Glycol and condensation drip inside our instrument, and the electronics share its floor. Design a tray that catches the drips and leads them out below.

Datum: x rearward from the front face of an upright sheet wall, y from the centre line, z from the floor's top. The wall, 2 mm thick, stands across the tray on legs; its opening is 78 mm wide and 17 mm high. A 50 x 50 mm bottle stands in the tray, centred at x -72, y 0, and weighs 0.2 kg when full. Hose joints and a pump are above x -20 to 16, y 24. A cold fitting drips at x 70, y 0.

The floor ends in a lip at x -105, and a fan duct begins at x 83. The floor is 2 mm thick and has a 17 mm hole at x -20, y 0 for the outlet. A mains power supply is in the same housing. Quantity: 800 a year.

Catching drips from x -97 to 70 takes one long shallow tray, and at 800 a year vacuum forming suits it. I use flame-retardant ABS, 1.6 mm thick, because a mains supply is in the same housing.

The inside is 178 x 68 mm at the floor, from x -100 to 78. That takes the bottle with 3 mm to spare at the front and ends short of the fan duct. The rim is 16 mm high and about 73 mm wide, so it passes the wall's opening with 1 mm above it and 2.6 mm at each side.

The walls lean out by 3° to leave the mould, and the corners are rounded so that the sheet thins less there.

A small sump, 10 mm square, is formed into the floor and reaches through the 17 mm hole to just below the instrument's underside. A 5 mm hole drilled in it lets the fluid out there, where it can't creep back along the metal.

The part in CadQuery (millimetres):

```python
"""Drip tray. Lies under bottle, pump and cold fitting, and drains through the floor."""

from math import radians, tan
import cadquery as cq

SHEET = 2
TRAY_ENDS, TRAY_HALF, TRAY_H, TRAY_T, DRAIN_AT = (-100, 78), 34, 16, 1.6, (-20, 0)
DRAIN_D = 5
DRAFT = 3


def basin(xs, half, zs, wall, r=6):
    """The room in a formed tray, from its floor upward, grown by a wall."""
    # the walls lean outward and have their nominal size at zs[0]
    grow = wall - wall * tan(radians(DRAFT))
    floor = (
        cq.Sketch()
        .rect(xs[1] - xs[0] + 2 * grow, 2 * (half + grow))
        .vertices()
        .fillet(r + grow)
    )
    return (
        cq.Workplane("XY", origin=(sum(xs) / 2, 0, zs[0] - wall))
        .placeSketch(floor)
        .extrude(zs[1] - zs[0] + wall, taper=-DRAFT)
        .faces("<Z")
        .edges()
        .fillet(2 + wall)
    )


def tray_room(wall, top):
    drain_ends = (DRAIN_AT[0] - 5, DRAIN_AT[0] + 5)
    return basin(TRAY_ENDS, TRAY_HALF, (TRAY_T, top), wall).union(
        basin(drain_ends, 5, (-SHEET, TRAY_T + 1), wall, 4)
    )


drain_hole = (
    cq.Workplane("XY", origin=(*DRAIN_AT, -SHEET))
    .circle(DRAIN_D / 2)
    .extrude(-TRAY_T)
)

result = tray_room(TRAY_T, TRAY_H).cut(tray_room(0, TRAY_H)).cut(drain_hole)
```
